In a robot's roll drive the motor sits right behind a greased gear. Design the wall between them, with the shaft seal in it, so that grease stays off brake and encoder.

Datum is the floor of a step in the motor housing's mouth, 53 across and 1.5 deep. The gear's case closes that mouth and must seat on the housing alone, never on this wall. The shaft runs through the centre at up to 4000 rpm, 24 mm in diameter where the seal touches. The seal is 24 × 32 × 4 and is pressed in from the gear's side. The motor's windings, 33 to 45 across, end 5 mm behind the datum and need 1.5 mm of air. There is hardly any pressure and no load. 600 a year.

The seal is 4 mm thick, but the step is only 1.5 deep, so the wall has to be dished toward the motor. A hub 36 across reaches 3.5 mm behind the datum, exactly what the windings allow. The seal sits in it against a lip 0.7 thick with a 27 mm hole, which gives the press a stop and clears the shaft.

The rim is 52.96 across and 1.2 thick. It ends 0.3 mm below the housing's face, so the gear's case can't touch it and seats on the housing alone. That depth leaves no room for screw heads, and there is no load, so the rim is bonded in; the adhesive seals the edge as well.

6061 suits the job: no surface of the wall runs against another. It is turned from bar, 4.7 mm long in all, with 2 mm of wall round the seal.

The model, in CadQuery:

```python
"""Roll seal plate. z = 0 is the hub's end, next to the motor, and z points to the gear; the datum, the floor of the housing's step, lies at z = 3.5."""

import cadquery as cq

PLAY = 0.04
LIP_SEALS = {"Roll shaft seal": (24, 32, 4)}  # track, seat, width
ROLL_MOUTH = 53
SEAL_PLATE_LONG, SEAL_BACK = 4.7, 0.7  # and the lip that its seal is pressed against
HUB, HUB_LONG = 36, 3.5
BORE = 27
EDGE = 0.3

flange = (
    cq.Workplane("XY", origin=(0, 0, HUB_LONG))
    .circle((ROLL_MOUTH - PLAY) / 2)
    .extrude(SEAL_PLATE_LONG - HUB_LONG)
    .edges("%CIRCLE")
    .chamfer(EDGE)
)

piece = (
    cq.Workplane("XY")
    .circle(HUB / 2)
    .extrude(HUB_LONG)
    .faces("<Z")
    .edges()
    .chamfer(EDGE)
    .union(flange)
)

# the seal's seat, and the bore through the lip behind it
piece = (
    piece.faces(">Z")
    .workplane(origin=(0, 0, 0))
    .cboreHole(BORE, LIP_SEALS["Roll shaft seal"][1], SEAL_PLATE_LONG - SEAL_BACK)
)

# both edges of the lip's bore, then the mouth of the seat
result = (
    piece.edges(cq.selectors.RadiusNthSelector(0))
    .chamfer(EDGE)
    .faces(">Z")
    .edges(cq.selectors.RadiusNthSelector(0))
    .chamfer(EDGE)
)
```
